Keeps the foot of a hanging sliding door in line while a steel strip under the door runs through it. Datum: the strip's centreline and the top of the bracket that the part sits on, in mm.

- Strip: 3 thick, lower edge 6 above the bracket, 530 of travel. Its end may stand anywhere near the part, so it must not catch.
- Bracket: flat, 40 wide, from 23.5 in front of the strip to 12.5 behind. Two tapped M5 holes 22 apart, 14.5 in front; washers are 10 across.
- The door's underside is 16 above the bracket, so the bolts are turned from the side.
- Adjustable by 2 toward front or back, to set the door plumb.
- Side load: 130 N either way.
- Quiet, and no lubrication for ten years of 20 openings a day.
- 2,000 a year.

Acetal slides on steel without grease, and at 2,000 a year a small mould is worth having. The part is a base of 40 x 30 with two cheeks, all 3.5 thick so that it cools evenly, and drafted to leave the mould.

The groove is a little over 4 wide at its floor and about 4.5 at the top. The cheeks' ends and upper edges are rounded, so the strip's end finds its way in. They stand 13 above the bracket: 7 over the strip's lower edge and 3 below the door.

If the whole load acts near the top of one cheek, its root sees 130 x 8.3 / (37 x 3.4² / 6) = 15 MPa, low for acetal. The root has a fillet of 1.2.

Two slots with 4 of travel set the door plumb, 2 either way. They lie far enough forward for the washers to clear the cheek at both ends.

The model, in FreeCAD:

```python
"""Door guide. Two cheeks on a base, with a flared groove for the strip; its slots set the door plumb."""

import math

import FreeCAD as App
import Part
from FreeCAD import Vector

THICK = 3
CLEAR = {3: 3.4, 4: 4.5, 5: 5.5, 6: 6.6}  # clearance holes
DRAFT = 1.5
GUIDE_L = 40
GUIDE_WALL = 3.5
GUIDE_H = 13
GROOVE = THICK + 1
GUIDE_SCREWS, GUIDE_SCREW_Y, GUIDE_SET = 22, -14.5, 4

cheek, front, back = (GROOVE + GUIDE_WALL) / 2, GUIDE_SCREW_Y - GUIDE_SET / 2 - 6.5, GROOVE / 2 + GUIDE_WALL + 1.5


def outline(centres, radius, start, z):
    """Closed wire of equal arcs about the centres, counterclockwise from the start angle, joined by lines."""
    span = 360 / len(centres)
    arcs = [
        Part.makeCircle(radius, Vector(x, y, z), Vector(0, 0, 1), start + i * span, start + (i + 1) * span)
        for i, (x, y) in enumerate(centres)
    ]
    edges = []
    for arc, following in zip(arcs, arcs[1:] + arcs[:1]):
        line = Part.makeLine(arc.valueAt(arc.LastParameter), following.valueAt(following.FirstParameter))
        edges += [arc, line]
    return Part.Wire(edges)


def tapered(centres, radius, start, z, height, draft):
    """Solid that narrows by the draft angle from z to z + height."""
    inset = abs(height) * math.tan(math.radians(draft))
    bottom = outline(centres, radius, start, z)
    top = outline(centres, radius - inset, start, z + height)
    return Part.makeLoft([bottom, top], True, True)


x = GUIDE_L / 2 - 2
base = tapered(
    [(x, back - 2), (-x, back - 2), (-x, front + 2), (x, front + 2)],
    2, 0, 0, GUIDE_WALL, DRAFT,
)
x = (GUIDE_L - 3 - GUIDE_WALL) / 2
cheeks = [
    tapered([(x, y), (-x, y)], GUIDE_WALL / 2, -90, 0, GUIDE_H, 1)
    for y in (cheek, -cheek)
]
guide = base.multiFuse(cheeks).removeSplitter()

# roots of the cheeks, then their top edges
roots = []
for edge in guide.Edges:
    c = edge.CenterOfMass
    if abs(c.x) < GUIDE_L / 2 - 1 and front + 1 < c.y < back - 1 and abs(c.z - GUIDE_WALL) < 0.1:
        roots.append(edge)
guide = guide.makeFillet(1.2, roots)
guide = guide.makeFillet(1.2, [e for e in guide.Edges if e.CenterOfMass.z > GUIDE_H - 0.001])

slots = [
    tapered(
        [(k * GUIDE_SCREWS / 2, GUIDE_SCREW_Y + GUIDE_SET / 2), (k * GUIDE_SCREWS / 2, GUIDE_SCREW_Y - GUIDE_SET / 2)],
        (CLEAR[5] + 0.2) / 2, 0, GUIDE_WALL, -GUIDE_WALL, DRAFT,
    )
    for k in (-1, 1)
]
result = guide.cut(slots)
Part.show(result)
```
